The user turns this part by hand, in gloves, to clamp the cable of an outdoor plug. Positions in mm, rearward from the end of the housing's neck; negative is forward.
- Neck: male thread 37 × 2, from −9 to 0.
- Two opposite spring pawls stand on the neck up to 8, with noses to radius 17.2 over their last 3. They should click and resist slackening.
- Six gripper jaws: sloping shoulders from radius 13.6 at 14.6 to 9.6 at 18.1. Open, the jaws leave a bore of radius 8.1; seven millimetres of forward travel must press them in below radius 4, to bite into a cable of 8.
- Cable: 8 to 16 across.
- A finger rib on the housing ends at −22.8, and the socket lid's hook comes down to radius 31 ahead of the part. Stay clear of both.
- Torque: 4 N m.
- Make 500,000 a year.

Four newton metres on a 37 mm thread give about T/(0.2d) = 540 N of axial force, carried by at least 6.5 mm of engaged thread in this PA6 moulding. An inner cone, narrowing from radius 13.7 to 8.3 mm over 6.5 mm, turns that force inward on the jaws. The cable hole is 16.6 mm.

Behind the thread, 24 teeth 0.6 mm high give a click every 15°. Their flanks are 25° for tightening and 45° for slackening, so the nut goes on easily and comes back stiffly.

Outside, a dome with six flutes gives a gloved hand its hold. A skirt 45.2 mm across covers the thread, well inside the lid hook's reach. Fully tightened, its front edge stops 5.8 mm short of the finger rib.

Flutes and teeth run along the draw. The threaded part of the core unscrews while its toothed head keeps the nut from turning. The end is hollowed behind the cone to keep the wall even.

CAD program (CadQuery, mm):

```python
"""Gland nut. The axis is x, and rearward is -x. The origin is the centre of the nut's mouth, 10 mm ahead of the neck's end before tightening.
NUT_AT and NECK_END count from the housing's front face."""

from math import hypot, radians, tan
import cadquery as cq

DRAFT = 0.6
SLOPE = tan(radians(DRAFT))
WALL = 2.5
THREAD_D = 37
NECK_END = 70.5
NUT_AT, NUT_L, NUT_R, NUT_END_R = 60.5, 32, 21.5, 19.1
SKIRT_R, SKIRT_IN_R, SKIRT_L = 22.6, 21.3, 7.3
FLUTES, FLUTE_TURN, FLUTE_D, FLUTE_R, PAD_R, PAD_END = 6, 43, 6.5, 19.6, 20.4, 18
NUT_THREAD_AT, NUT_TRAVEL = 3.5, 7
NUT_THREAD_END = NECK_END - NUT_AT + NUT_TRAVEL
CONE_AT, CONE_R, ENTRY_R, SLEEVE_R = 24.5, 13.7, 8.3, 15.3
TEETH, TOOTH_R, TOOTH_ROOT_R = 24, 16.7, 17.3
TOOTH_RAMP, TOOTH_BACK = 25, 45  # flanks of teeth and pawls: easy to tighten, stiff to undo


def off_axis(point):
    return hypot(point.y, point.z)


def outline(*corners):
    """A closed sketch through corners (u, v) or (u, v, radius)."""
    points = [corner[:2] for corner in corners]
    sketch = cq.Sketch().polygon(points + points[:1])
    for u, v, *radius in corners:
        if radius:
            sketch = sketch.vertices(cq.selectors.NearestToPointSelector((u, v, 0))).fillet(radius[0]).reset()
    return cq.Workplane("XZ").placeSketch(sketch)


def tooth(at, tip, root):
    """The section of a ratchet tooth at the top, pointing from one radius to another."""
    high = root - tip
    return cq.Wire.makePolygon([
        cq.Vector(-at, 0, tip),
        cq.Vector(-at, -high / tan(radians(TOOTH_RAMP)), root),
        cq.Vector(-at, high / tan(radians(TOOTH_BACK)), root),
    ], close=True)


def make_gland_nut():
    roof = NUT_L - WALL
    flute = (
        cq.Workplane("YZ", origin=(-SKIRT_L, 0, FLUTE_R + FLUTE_D / 2))
        .circle(FLUTE_D / 2)
        .workplane(offset=-NUT_L)
        .circle(FLUTE_D / 2 + SLOPE * NUT_L)
        .loft()
    )
    pad = outline(
        (0, 0), (0, PAD_R + SLOPE * PAD_END), (-PAD_END, PAD_R), (-PAD_END - 1.5, FLUTE_R - 1), (-PAD_END - 1.5, 0),
    ).revolve(360, (0, 0, 0), (1, 0, 0))
    flute = flute.cut(pad).solids().val()  # the thread's wall shows as a pad in each flute

    nut = outline(
        (0, SKIRT_IN_R), (0, SKIRT_R, 0.4), (-SKIRT_L, SKIRT_R - 0.2, 0.4), (-SKIRT_L, NUT_R),  # skirt
        (-NUT_L + 12, NUT_R - 0.4, 70), (-NUT_L, NUT_END_R, 4.5),  # dome
        (-NUT_L, CONE_R + 0.4), (2 - NUT_L, CONE_R, 0.5), (2 - NUT_L, CONE_R - 1.2, 0.5), (-NUT_L, CONE_R - 2.6),  # cored behind the cone
        (-NUT_L, ENTRY_R + 0.1, 0.5),
        (1 - NUT_L, ENTRY_R), (-CONE_AT, CONE_R), (-CONE_AT, CONE_R + 0.7), (-roof, SLEEVE_R, 0.4),  # cone
        (-roof, TOOTH_ROOT_R - 0.15, 0.4), (-NUT_THREAD_END, TOOTH_ROOT_R), (-NUT_THREAD_END, THREAD_D / 2),
        (-NUT_THREAD_AT - 0.7, THREAD_D / 2), (1.5 - NUT_THREAD_AT, SKIRT_IN_R - 0.1, 1),
    ).revolve(360, (0, 0, 0), (1, 0, 0))
    nut = nut.cut(cq.Workplane().newObject([
        flute.rotate(cq.Vector(0, 0, 0), cq.Vector(1, 0, 0), FLUTE_TURN + i * 360 / FLUTES) for i in range(FLUTES)
    ]))

    # round the long edges of the flutes
    nut = (
        nut.edges("%BSPLINE")
        .filter(lambda edge: edge.Center().x < -SKIRT_L - 1 and off_axis(edge.Center()) > NUT_R - 0.3)
        .fillet(0.8)
    )

    rib_l = roof - NUT_THREAD_END
    section = tooth(NUT_THREAD_END, TOOTH_R, TOOTH_ROOT_R + 0.1)
    end = section.offset2D(rib_l * SLOPE, "intersection")[0].translate(cq.Vector(-rib_l, 0, 0))
    rib = cq.Solid.makeLoft([section, end])
    return nut.union(cq.Workplane().newObject([
        rib.rotate(cq.Vector(0, 0, 0), cq.Vector(1, 0, 0), (i + 0.5) * 360 / TEETH) for i in range(TEETH)
    ]))


result = make_gland_nut()
```
